- Lid of a sleeve oven on a fibre splicer. It clamps the fibre at both ends and is opened with one finger from behind. Open, it must rest by itself.
- Datum: middle of the hinge axis; x along it, y rearward, z up (mm).
- Hinge: 2 mm pins from both ends, reaching in to x ±34, through housing knuckles 3 wide at x ±39, which reach y ±3.3 and up to z 3.3.
- Housing: shelf at z −3.7, rear face at y 20.3, end blocks 98.4 apart. Its two catch magnets stand 0.5 above the shelf.
- Fibre rests: y 8, z −7.8, x ±41. Sponge pads, 10 × 5 × 11 high, hang from the lid and need about 1.5 of squeeze.
- Magnets, 4 × 1.5: two catches at x ±43 and one for a sensor at x −36.5, all at y 16.8, lower face at z −3.2.
- Clear film, 40 × 5.5 × 0.5, let into the top from y −2 to 3.5.
- About 115 °C at the pads; flame-retardant. 5,000 a year.

PC-ABS softens near 100 °C, so at 115 °C the lid is moulded in flame-retardant polycarbonate.

- **Shell:** 98 mm long, with 2 mm walls, thinned to 1.6 mm at the rear by the finger hollow, and a roof that thickens from 1.6 mm at the front to about 2.6 mm at the rear. The ceiling is at z 1.7, so an 11 mm pad reaches 1.5 mm past the fibre rest.
- **Hinge:** the shell stays solid round the knuckles, and 2.2 mm holes run on the pins. The lower front edge is rounded about the axis to turn over the shelf. The upper front edge is left square: it lands on the shelf at 97°, so the lid leans past upright and stays open.
- **Magnets:** three bosses with pockets 2 mm deep. The 1.5 mm magnets sit 0.5 mm inside, where the housing's catches meet two of them.
- **Finger tab:** a lip along the rear with a hollow under it.
- **Film:** a 0.5 mm recess over a 37 × 3.1 mm slot, so it lies flush.
- **Mould:** two plates; the pin holes are drilled afterwards.

The part in CadQuery (millimetres):

```python
"""Oven lid, in the splicer's coordinates: the brief's datum, the middle of the hinge axis, lies at (0, 75, 114.7)."""

import cadquery as cq

SIDES = (1, -1)
DRAFT = 1
SHUT_OFF = 3
PIN_D = 2
HALF = 65.5
REAR = 98
TAIL = 107
OVEN_REAR = 95.3
OVEN_SHELF = 111
OVEN_TOP = 118
LID_HALF = 49
OVEN_PIN = (75, 114.7)
OVEN_KNUCKLE = 39
OVEN_MAGNETS = [(x, 91.8) for x in (43, -43, -36.5)]  # two catches, away from the heat, and one for the lid's sensor
OVEN_CEILING = OVEN_TOP - 1.6
OVEN_WINDOW = (-20, 20, 73, 78.5)
LID_ROOT_R = 0.8


def block(x0, x1, y0, y1, z0, z1, r=0, taper=0):
    """An upright block with corners of radius r; with taper it narrows on the way up."""
    sketch = cq.Sketch().rect(x1 - x0, y1 - y0)
    if r:
        sketch = sketch.vertices().fillet(r)
    return (
        cq.Workplane("XY", origin=((x0 + x1) / 2, (y0 + y1) / 2, z0))
        .placeSketch(sketch)
        .extrude(z1 - z0, taper=taper)
    )


y, z = OVEN_PIN

lid = block(-LID_HALF, LID_HALF, y - 3.4, OVEN_REAR + 0.5, OVEN_SHELF, 121, r=1, taper=DRAFT)
profile = (
    cq.Workplane("YZ")
    .polyline([
        (y - 3.5, OVEN_SHELF + 0.3),
        (y + 5, OVEN_SHELF + 0.3),
        (y + 5, OVEN_SHELF),
        (REAR, OVEN_SHELF),
        (REAR, 119.3),
        (y + 5, OVEN_TOP),
        (y - 3.3, OVEN_TOP),
    ])
    .close()
    .extrude(HALF, both=True)
    .edges(cq.selectors.NearestToPointSelector((0, y - 3.5, OVEN_SHELF + 0.3)))
    .fillet(3.3)
)
lid = lid.intersect(profile)
lid = lid.union(block(-45.5, 45.5, OVEN_REAR - 2, REAR, OVEN_TOP - LID_ROOT_R, 120.2, r=1))

# The hollow leaves bosses around the magnets and the knuckles
hollow = (
    block(-LID_HALF + 2, LID_HALF - 2, y - 1.4, OVEN_REAR - 1.5, OVEN_SHELF, OVEN_CEILING, r=1, taper=DRAFT)
    .faces(">Z")
    .edges()
    .fillet(LID_ROOT_R)
)
for at in OVEN_MAGNETS:
    hollow = hollow.cut(
        cq.Workplane("YX", origin=(*at, OVEN_TOP)).circle(6.9 / 2).extrude(OVEN_TOP - OVEN_SHELF, taper=DRAFT)
    )
for s in SIDES:
    hollow = hollow.cut(
        cq.Workplane("YX", origin=(s * OVEN_KNUCKLE, y + 0.5, OVEN_TOP))
        .rect(9, 9)
        .extrude(OVEN_TOP - OVEN_SHELF, taper=DRAFT)
    )
lid = lid.cut(hollow)

# Room for the two knuckles, and for a finger under the tab.
for s in SIDES:
    x = s * OVEN_KNUCKLE
    lid = lid.cut(block(x - 2.1, x + 2.1, y - 5, y + 4.1, OVEN_SHELF, OVEN_TOP + 1, taper=DRAFT))
finger = (
    block(-HALF, HALF, OVEN_REAR + 0.1, TAIL, OVEN_SHELF, OVEN_TOP, taper=DRAFT)
    .faces(">Z")
    .edges("<Y")
    .fillet(LID_ROOT_R)
    .intersect(block(-46, 46, y, REAR + 5, OVEN_SHELF, OVEN_TOP, taper=SHUT_OFF))
)
lid = lid.cut(finger)

# Magnet pockets
shelf = cq.Workplane("XY", origin=(0, 0, OVEN_SHELF)).pushPoints(OVEN_MAGNETS)
lid = lid.cut(shelf.circle(4.1 / 2).extrude(2))
lid = lid.cut(shelf.circle(3 / 2).extrude(OVEN_CEILING - OVEN_SHELF, taper=DRAFT))

# Window, with 0.1 of room all round
x0, x1, y0, y1 = OVEN_WINDOW
lid = lid.cut(block(x0 - 0.1, x1 + 0.1, y0 - 0.1, y1 + 0.1, OVEN_TOP - 0.5, OVEN_TOP + 1, r=1.1))
lid = lid.cut(block(-18.5, 18.5, 74.2, 77.3, OVEN_TOP - 2, OVEN_TOP, r=1))

# Pin holes
for s in SIDES:
    lid = lid.cut(
        cq.Workplane("YZ", origin=(s * LID_HALF, y, z)).circle((PIN_D + 0.2) / 2).extrude(-s * 16)
    )

result = lid
```
